Two of these carry the legs of a wind-up walker, so 4,000 a year. Each passes through a 2.05 mm hole in the motor's plastic case, which is 7.5 mm wide, and sticks out equally on both sides. On each end hangs a plastic link whose eye is 4.2 mm long and reamed to 2.03 mm. The link rocks 8 degrees each way, about twice a second, dry.

A standard clip for a 1.5 mm groove, 0.4 mm thick and 4 mm across, keeps each link on. The eyes should have 0.05 mm of play at each end, because the feet below run close together. Everything sits in a pocket 19 mm wide. When someone leans on the toy, each link pushes up with 25 N, which comes from a foot centred 5.65 mm outside the case's face.

Ground 2 mm rod in 303 stainless already has the diameter and finish that a dry plastic eye wants, so I leave the surface alone and only turn the ends.

From the middle, half the case is 3.75 mm; the eye and its play add 4.3. The grooves therefore start at 8.05 mm. They are 0.5 mm wide for the 0.4 mm clip and 1.5 mm across at the bottom. Lying outside the eyes, they leave the full 2 mm where the pin bends.

That is at the case's face: with the push at the foot's middle, 25 x 5.65 / 0.785 = 180 MPa, which this steel takes without yielding. The pin is 18.7 mm long. This leaves 0.8 mm of metal beyond each groove to hold the clip, and 0.15 mm to each wall of the pocket. Both ends have a 0.2 mm chamfer, so they enter the reamed eyes without scraping them.

The part in FreeCAD (millimetres):

```python
"""Hip pin. Lies in a mounting hole of the motor and carries the same link of both legs, between two clips."""

import FreeCAD as App
import Part
from FreeCAD import Vector

CASE_W = 7.5
PIN_D = 2
HIP_PLAY = 0.05
HIP_W = 4.2
HIP_PIN_L = 18.7
GROOVE_D = 1.5
GROOVE_W = 0.5
LEG_X = CASE_W / 2 + HIP_PLAY + HIP_W  # outer face of blade and hip eye
GROOVE_X = LEG_X + HIP_PLAY


def steel_pin(d, length):
    pin = Part.makeCylinder(d / 2, length)
    return pin.makeChamfer(d / 10, [e for e in pin.Edges if isinstance(e.Curve, Part.Circle)])


pin = steel_pin(PIN_D, HIP_PIN_L).translated(Vector(0, 0, -HIP_PIN_L / 2))
for s in (-1, 1):
    base = Vector(0, 0, s * (GROOVE_X + GROOVE_W / 2) - GROOVE_W / 2)
    groove = Part.makeCylinder(PIN_D, GROOVE_W, base).cut(Part.makeCylinder(GROOVE_D / 2, GROOVE_W, base))
    pin = pin.cut(groove)

result = pin
Part.show(result)
```
